A carriage runs along the front of a bridge on two rails, pushed by a ball screw midway between them. All sizes are from the screw's axis.
- Four guide blocks, 84 long and 48 high, at ±56 mm along and ±65 mm up; mounting faces 8 mm behind the axis, M6 on 35 x 35.
- Bridge face: 53 mm behind.
- Ball nut: body 50 x 80 mm, flange screws M8 on a 65 mm circle.
- A vertical column, whose back is 82 mm in front: M8 at ±22 mm along and -65, 35 and 105 mm up; 10 mm dowels at -65 and 75 mm.
- Oil inlets, seen from the front: in each block's mounting face, 7 mm right of its middle in the lower blocks and 7 mm left of it in the upper ones; in the seat of the nut's flange, which is at the right end, 30 mm up and 12.4 mm in front.
- On top: an oil manifold, M5 at ±78 mm along and 13 mm in front, with outlets in its sole at ±49 and ±63 mm along and 31 mm in front for the blocks, and 28 mm to the right and 12.4 mm in front for the nut; the end switch's arm, M5 in the middle at 8 and 31 mm behind; two cable tie mounts, M5 at 32 and 70 mm to the right and 25 mm behind.

The screw pushes with up to 4.6 kN. Blocks and nut need oil from one place that can be reached from above. Sixty are made a year.

The part moves with every cut, so I mill it from 6061-T6 aluminium: a block 200 mm wide, 214 mm high and 90 mm thick. A rib and an upper lip on its back bring the whole to 123 mm, and the blank must be thick enough for that. It holds the nut itself, which saves a separate housing and its joint.

The nut's body reaches 17 mm behind the guide blocks' faces. A rib 80 mm high therefore runs back between the two pairs of blocks. It leaves 16 mm of metal behind the nut and 12 mm of air to the bridge. Its upper edge is also the shoulder that the upper blocks lie against, so they line up without measuring.

The block screws go in from the front through counterbores 38 mm deep, which leaves a 52 mm grip for M6 x 60 screws. Oil goes down through long 4 mm holes from the top face to the four blocks and the nut, so no hose has to reach behind the carriage.

The model, in FreeCAD:

```python
"""Saddle. On four square blocks 25; it is the nut housing 32 too, and leads the oil to all five.

x is measured from the saddle's middle, y from the bridge's face (the front is -y), and z from the floor: the screw's axis is at y = -53, z = 1430.
"""

import math

import FreeCAD as App
import Part
from FreeCAD import Vector

X, Y, Z = Vector(1, 0, 0), Vector(0, 1, 0), Vector(0, 0, 1)
SIDES = (1, -1)  # right, left
PITCH = {3: 0.5, 4: 0.7, 5: 0.8, 6: 1, 8: 1.25, 10: 1.5, 12: 1.75, 16: 2, 20: 2.5}
CLEAR = {3: 3.4, 4: 4.5, 5: 5.5, 6: 6.6, 8: 9, 10: 11, 12: 13.5}
COUNTERBORE = {4: 8, 5: 10, 6: 11, 8: 15}
LEAD_IN = 1
GUIDE_BLOCK = {"flange 25": (70, 84, 36, 57, 45, 8), "square 25": (48, 84, 40, 35, 35, 6), "square 15": (34, 61, 28, 26, 26, 4)}
OIL_WAY = 4
OIL_PORT = 3.5
OIL_PORT_OFF = 7
MANIFOLD_END = 23
MANIFOLD_SCREW = (8, 9)
SEAT_T = 5  # machined pads on the bridge's front face, under the rails
Y_AXIS_Z = 1430
Y_RAIL_GAP = 130
Y_RAIL_ZS = (Y_AXIS_Z - Y_RAIL_GAP / 2, Y_AXIS_Z + Y_RAIL_GAP / 2)
BK_AXIS = 48
Y_SCREW_Y = -SEAT_T - BK_AXIS
BALL_NUT = {32: (50, 80, 80, 14, 62, 65, 8), 16: (28, 40, 48, 10, 40, 38, 5)}  # body, its length, flange, thickness, flats, circle, screw
NUT_PORT_TURN = 22.5
SADDLE_W, SADDLE_Y, SADDLE_Z0, SADDLE_Z1, Y_BLOCK_X = 200, -135, 1338, 1552, 56
SADDLE_RIB, SADDLE_RIB_Y, SADDLE_LIP_Z, SADDLE_GRIP, SCREW_WAY_D = (1391, 1471), -12, 1528, 52, 40  # the upper blocks lie against the rib
Y_MANIFOLD_Y, Y_GALLERY_Y, Y_NUT_GALLERY_X = -75, -84, 28
SENSOR_ARM_SCREW_YS = (-45, -22)
SADDLE_BACK = -SEAT_T - GUIDE_BLOCK["square 25"][2]
COLUMN_SCREWS = [(x, z) for x in (-22, 22) for z in (1365, 1465, 1535)]
COLUMN_DOWEL_D = 10
COLUMN_DOWEL_ZS = (1365, 1505)
TIES = [(32, -28, SADDLE_Z1), (70, -28, SADDLE_Z1)]  # the mouths of the M5 threads for tie mounts


def block(x0, x1, y0, y1, z0, z1):
    return Part.makeBox(x1 - x0, y1 - y0, z1 - z0, Vector(x0, y0, z0))


def drill(solid, d, depth, spots, along):
    for spot in spots:
        solid = solid.cut(Part.makeCylinder(d / 2, depth, Vector(*spot), along))
    return solid


def tap(solid, m, depth, spots, along):
    """A blind thread, with its core hole three pitches deeper."""
    solid = drill(solid, m, depth, spots, along)
    return drill(solid, round(m - PITCH[m], 1), depth + 3 * PITCH[m], spots, along)


def counterbore(solid, m, depth, sink, spots, along):
    solid = drill(solid, CLEAR[m], depth, spots, along)
    return drill(solid, COUNTERBORE[m], sink, spots, along)


def seat(solid, d, depth, spot, along):
    """A bore for a spigot, with its lead-in."""
    solid = solid.cut(Part.makeCone(d / 2 + LEAD_IN, d / 2, LEAD_IN, Vector(*spot), along))
    return drill(solid, d, depth - LEAD_IN, [Vector(*spot) + along * LEAD_IN], along)


def block_holes(kind):
    return [(a * GUIDE_BLOCK[kind][3] / 2, b * GUIDE_BLOCK[kind][4] / 2) for a in SIDES for b in SIDES]


def nut_holes(size):
    return [(BALL_NUT[size][5] / 2 * math.cos(math.radians(a)), BALL_NUT[size][5] / 2 * math.sin(math.radians(a))) for a in (-45, 0, 45, 135, 180, 225)]


def nut_port(radius):
    return App.Rotation(Z, NUT_PORT_TURN).multVec(X) * radius


def manifold_holes(ports):
    half = max(u for u, _ in ports) + MANIFOLD_END
    return [(a * (half - MANIFOLD_SCREW[0]), MANIFOLD_SCREW[1]) for a in SIDES]


Y_BLOCK_HOLES = [(s * Y_BLOCK_X + along, z + across) for s in SIDES for z in Y_RAIL_ZS for across, along in block_holes("square 25")]
Y_BLOCK_PORTS = [(s * Y_BLOCK_X + way * OIL_PORT_OFF, z) for z, way in zip(Y_RAIL_ZS, SIDES) for s in SIDES]
NUT_INLET = nut_port(BALL_NUT[32][5] / 2)
NUT_INLET_Y, NUT_INLET_Z = Y_SCREW_Y - NUT_INLET.y, Y_AXIS_Z + NUT_INLET.x
Y_PORTS = [(x, Y_GALLERY_Y - Y_MANIFOLD_Y) for x, _ in Y_BLOCK_PORTS] + [(Y_NUT_GALLERY_X, NUT_INLET_Y - Y_MANIFOLD_Y)]
Y_GALLERIES = [(OIL_WAY, SADDLE_Z1 - z + 4, [(x, Y_GALLERY_Y, SADDLE_Z1)], -Z) for x, z in Y_BLOCK_PORTS] + [
    (OIL_WAY, SADDLE_Z1 - NUT_INLET_Z + 3, [(Y_NUT_GALLERY_X, NUT_INLET_Y, SADDLE_Z1)], -Z),
    (OIL_PORT, SADDLE_W / 2 - Y_NUT_GALLERY_X + 3, [(SADDLE_W / 2, NUT_INLET_Y, NUT_INLET_Z)], -X)]

half, (nut, nut_l, *_) = SADDLE_W / 2, BALL_NUT[32]
part = block(-half, half, SADDLE_Y, SADDLE_BACK, SADDLE_Z0, SADDLE_Z1).multiFuse([
    block(-half, half, SADDLE_BACK, SADDLE_RIB_Y, *SADDLE_RIB),
    block(-half, half, SADDLE_BACK, SADDLE_RIB_Y, SADDLE_LIP_Z, SADDLE_Z1),
]).removeSplitter()
part = seat(part, nut, nut_l + 2, (half, Y_SCREW_Y, Y_AXIS_Z), -X)
part = drill(part, SCREW_WAY_D, SADDLE_W, [(half, Y_SCREW_Y, Y_AXIS_Z)], -X)
part = tap(part, 8, 18, [(half, Y_SCREW_Y + y, Y_AXIS_Z + z) for z, y in nut_holes(32)], -X)
part = counterbore(part, 6, SADDLE_BACK - SADDLE_Y, SADDLE_BACK - SADDLE_Y - SADDLE_GRIP, [(x, SADDLE_Y, z) for x, z in Y_BLOCK_HOLES], Y)
part = tap(part, 8, 18, [(x, SADDLE_Y, z) for x, z in COLUMN_SCREWS], Y)
part = drill(part, COLUMN_DOWEL_D, 16, [(0, SADDLE_Y, z) for z in COLUMN_DOWEL_ZS], Y)
part = tap(part, 5, 12, [(u, Y_MANIFOLD_Y + v, SADDLE_Z1) for u, v in manifold_holes(Y_PORTS)] + [(0, y, SADDLE_Z1) for y in SENSOR_ARM_SCREW_YS] + TIES, -Z)
for gallery in Y_GALLERIES:
    part = drill(part, *gallery)
part = drill(part, 4.5, SADDLE_BACK - Y_GALLERY_Y, [(x, SADDLE_BACK, z) for x, z in Y_BLOCK_PORTS], -Y)

result = part
Part.show(result)
```
